- Sets the end play in the pivot of pruning shears, in steps of 0.05 mm or finer.
- Datum: the flat steel plate it turns on, and the pivot axis.
- Bolt: M6 × 0.5 thread from 0.5 to 8 mm above the plate. Below the thread is a 7.95 mm journal with flats, which ends 0.5 mm under the plate's face.
- After setting, a flat lock piece 2 mm thick comes in from the side and must hold the nut at any step. It is clamped by a screw 21.5 mm from the axis, with an 8 mm head.
- Users turn the nut with a 12 mm spanner while the lock piece is off.
- Nothing may stand more than 15 mm from the axis.
- Rain, sap; 50,000 a year.

Steps come from teeth: with 20 of them on a 0.5 mm pitch, one tooth is 0.025 mm, half of what is allowed. Cutting 20 teeth in every nut would be slow, so the nut is pressed and sintered steel, tapped afterwards and blackened. Pressing asks for straight walls and few levels, and the outside has two.

The lower level is the toothed rim, 22 mm over its tips and 2.4 mm high, a little more than the lock piece. The teeth narrow outward, so the lock piece finds its way in.

The upper level is a 14.5 mm boss with flats for the 12 mm spanner, clear above the teeth. It ends at 8 mm, level with the bolt.

A relief 8.4 mm across and 1.8 mm deep clears the start of the bolt's thread. Above it 6.2 mm of height is left for the thread, about one bolt diameter.

The part in FreeCAD (millimetres):

```python
"""Toothed nut."""

import FreeCAD as App
import Part
from FreeCAD import Vector

M6 = 6
NUT_H, TEETH_H, TEETH, TIP_R, ROOT_R = 8, 2.4, 20, 11, 8.8
BOSS_D, BOSS_FLATS = 14.5, 12  # for a 12 mm spanner
NUT_RELIEF_D, NUT_RELIEF_H = 8.4, 1.8  # clears the bolt's flats and the thread's run-out

Z_AXIS = Vector(0, 0, 1)


def prism_face(points):
    """A flat face with the given corners."""
    return Part.Face(Part.makePolygon(points + points[:1]))


def toothed_rim():
    """The nut's teeth, one of them on the x axis."""
    tooth = prism_face([
        Vector(ROOT_R - 0.5, -1.15, 0),
        Vector(TIP_R, -0.55, 0),
        Vector(TIP_R, 0.55, 0),
        Vector(ROOT_R - 0.5, 1.15, 0),
    ]).extrude(Vector(0, 0, TEETH_H))
    tip_edges = [
        e for e in tooth.Edges
        if e.CenterOfMass.x > TIP_R - 0.01 and e.BoundBox.ZLength > TEETH_H / 2
    ]
    tooth = tooth.makeFillet(0.45, tip_edges)
    teeth = [tooth.rotated(Vector(0, 0, 0), Z_AXIS, i * 360 / TEETH) for i in range(TEETH)]
    return Part.makeCylinder(ROOT_R, TEETH_H).multiFuse(teeth)


bore = M6

boss = prism_face([
    Vector(0, 0, 0),
    Vector(BOSS_D / 2, 0, 0),
    Vector(BOSS_D / 2, 0, NUT_H - 1),
    Vector(BOSS_D / 2 - 0.2, 0, NUT_H - 1),
    Vector(BOSS_D / 2 - 1.4, 0, NUT_H),
    Vector(0, 0, NUT_H),
]).revolve(Vector(0, 0, 0), Z_AXIS, 360)
boss = boss.makeFillet(2, [e for e in boss.Edges if e.CenterOfMass.z > NUT_H - 0.01])
boss = boss.common(
    Part.makeBox(BOSS_D + 1, BOSS_FLATS, 3 * NUT_H,
                 Vector(-(BOSS_D + 1) / 2, -BOSS_FLATS / 2, -1.5 * NUT_H))
)

result = boss.fuse(toothed_rim())
result = result.cut(Part.makeCylinder(bore / 2, NUT_H + 2, Vector(0, 0, -1)))
result = result.cut(Part.makeCylinder(NUT_RELIEF_D / 2, NUT_RELIEF_H + 1, Vector(0, 0, -1)))
result = result.removeSplitter()
Part.show(result)
```
